- Carries a swinging spray rod under a drone's rear left motor.
- Datum: where the rotor axis meets the arm's axis; x outward, z up, y to the left looking outward.
- Motor clamp above: flat underside at z = −31, with bosses for 4.2 mm screws at (−56, 17), (−56, −17) and (6, 17).
- Rod pivot: M8, along y, at x = −34, y = −10, z = −63. The rod's tongue is 9 mm thick with a 1 mm disc spring on each face, and about 23 mm wide.
- The rod swings from lying inward along the arm to hanging straight down, and must stop there. Pivot friction is up to 2.5 N m.
- A bulkhead hose coupling, M12 x 1, comes down at (−3, 4).
- Branches strike from the −y side; keep them off the pivot.
- Wet with farm chemicals. 4,000 a year.

Plate, pivot cheeks, stop and guard all hang from one flat face, so I mould them as one piece in PA6-GF30, which stands the wet and the knocks.

A 3.5 mm plate takes the three screws and is tapped M12 x 1 for the coupling. Two cheeks go down to the pivot with 11.16 mm between them, for the tongue and its springs. They are 3.6 mm thick there, and 3 mm gussets outside brace them. The 8.2 mm pivot hole is drilled through both cheeks after moulding, so the holes line up. A cross wall beside the pivot catches the tongue when the rod hangs straight down.

For the branches, a curved horn reaches to 95 mm on the −y side and sweeps back past the pivot. It is a channel open at the top, 45 mm deep with walls of about 2.5 mm: stiff, and without thick sections that would sink.

The depth takes the horn to z = −76, 2 mm below the cheeks. At 26 mm it would end 6 mm above the pivot's axis, and a level branch could pass under it and strike the pivot. Without a drain the channel would hold nearly 90 ml of farm chemicals and spill them when the drone is tipped, so its floor has two 6 mm holes, at (4, −44) and (−52, −84).

The part in CadQuery (millimetres):

```python
"""Left rod hanger."""

import math
import cadquery as cq

DRAFT = 1  # mouldings
THIN_COVE = 1.2
RIB_COVE = 0.8
CLEAR = {2.9: 3.2, 3: 3.4, 4: 4.5, 4.2: 4.6, 5: 5.5, 6: 6.6, 8: 8.2}  # clearance holes by screw
CLAMP_DEPTH = 31
ROD_PIVOT = (-34, 10, -63)
ROD_TONGUE, HANGER_T, HOSE_PORT = 9, 3.5, (-3, -4)
HORN = [(8, 16), (4, 44), (-22, 74), (-52, 84), (-62, 68)]


def rect(w, h, r=0, at=(0, 0)):
    sketch = cq.Sketch().push([at]).rect(w, h).reset()
    return sketch.vertices().fillet(r).reset() if r else sketch


def span(x0, x1, y0, y1, r=0):
    return rect(abs(x1 - x0), abs(y1 - y0), r, ((x0 + x1) / 2, (y0 + y1) / 2))


def bar(a, b, width):
    """A slot with its ends about two points."""
    middle = ((a[0] + b[0]) / 2, (a[1] + b[1]) / 2)
    turn = math.degrees(math.atan2(b[1] - a[1], b[0] - a[0]))
    return cq.Sketch().push([middle]).slot(math.dist(a, b), width, turn).reset()


def prism(sketch, z0, z1, draft=0):
    """The face at z0 drawn to z1, narrowing by the draft on its way."""
    return cq.Workplane("XY", origin=(0, 0, z0)).placeSketch(sketch).extrude(z1 - z0, taper=draft)


def holes(d, places, z0, z1):
    return cq.Workplane("XY", origin=(0, 0, z0)).pushPoints(places).circle(d / 2).extrude(z1 - z0)


def inside_corners(body, where):
    """The edges along which two faces meet in a sharp inside corner; where picks among them by their middles."""
    solid = body.solids().val()

    def is_inside_corner(edge):
        at = edge.positionAt(0.5)
        if edge.Length() <= 0.01 or not where(at):
            return False
        normals = [face.normalAt(at) for face in edge.ancestors(solid, "Face")]
        if normals[0].cross(normals[-1]).Length <= 0.2:
            return False
        return solid.isInside(at + (normals[0] - normals[-1]) * 0.01)

    return body.solids().edges().filter(is_inside_corner)


def level(a, b):
    return abs(a - b) < 0.001


HANGER_BOSSES = [(x, s * 17) for x in (-56, 6) for s in (-1, 1)]
CHEEK_GAP = ROD_TONGUE + 2.16


def hanger_screws(hand):
    return [(x, hand * y) for x, y in HANGER_BOSSES[:3]]


hand = -1

top, under = -CLAMP_DEPTH, -CLAMP_DEPTH - HANGER_T
x, y, z = ROD_PIVOT[0], hand * ROD_PIVOT[1], ROD_PIVOT[2]
horn = [(u, hand * v) for u, v in HORN]


def bars(less, depth):
    solids = cq.Workplane("XY")
    for a, b, w in zip(horn[1:], horn[2:], (26, 23, 13)):
        solids.add(prism(bar(a, b, w - less), top, top - depth, DRAFT))
    return solids


hanger = (
    prism(span(-64, 11, -23, 23, 6), top, under, DRAFT)
    .union(prism(span(x - 14, x + 15, y, y + hand * 18, 3), top, under, DRAFT))
    .union(bars(0, 45))  # to below the cheeks, so that no level branch reaches the pivot
    .union(prism(span(-10, 11.5, hand * 12, hand * 46, 4), top, top - 43, DRAFT))
)
hanger = inside_corners(hanger, lambda at: top - 39 < at.z < under + 0.1).fillet(THIN_COVE)

hanger = hanger.cut(bars(5, 42.5)).cut(
    prism(span(-7.5, 9, hand * 14.5, hand * 46, 2), top, top - 40.5, DRAFT)
)
hanger = inside_corners(
    hanger, lambda at: level(at.z, top - 42.5) or level(at.z, top - 40.5)
).fillet(THIN_COVE)

cheeks = cq.Workplane("XY")
for s in (-1, 1):
    cheeks.add(prism(rect(28, 4.2, 1.5, (x + 1, y + s * (CHEEK_GAP / 2 + 1.8))), under, z - 11, 0.6))
hanger = hanger.union(cheeks)
hanger = hanger.union(prism(span(x + 11.6, x + 14.8, y - 7, y + 7), under, z - 11, 0.6))  # stops the rod upright
hanger = inside_corners(hanger, lambda at: at.x < x + 16 and abs(at.y - y) < 12).fillet(RIB_COVE)

for s in (-1, 1):
    gusset = (
        cq.Workplane("YZ", origin=(x - 20, 0, 0))
        .polyline([(y + s * 8, under), (y + s * 17, under), (y + s * 10, z), (y + s * 8, z)])
        .close()
        .extrude(40)
    )
    for u in (-9.5, 10):
        hanger = hanger.union(gusset.intersect(prism(rect(3, 60, at=(x + u, y)), under, z - 1, 0.6)))

hanger = hanger.cut(holes(CLEAR[4.2], hanger_screws(hand), top, under))
hanger = hanger.cut(holes(6, horn[1:4:2], top, top - 45))  # drain the horn
hanger = hanger.cut(cq.Workplane("XZ", origin=(x, y + 10, z)).circle(CLEAR[8] / 2).extrude(20))
hanger = hanger.cut(holes(12, [(HOSE_PORT[0], hand * HOSE_PORT[1])], top, under - 2.5))

result = hanger
```
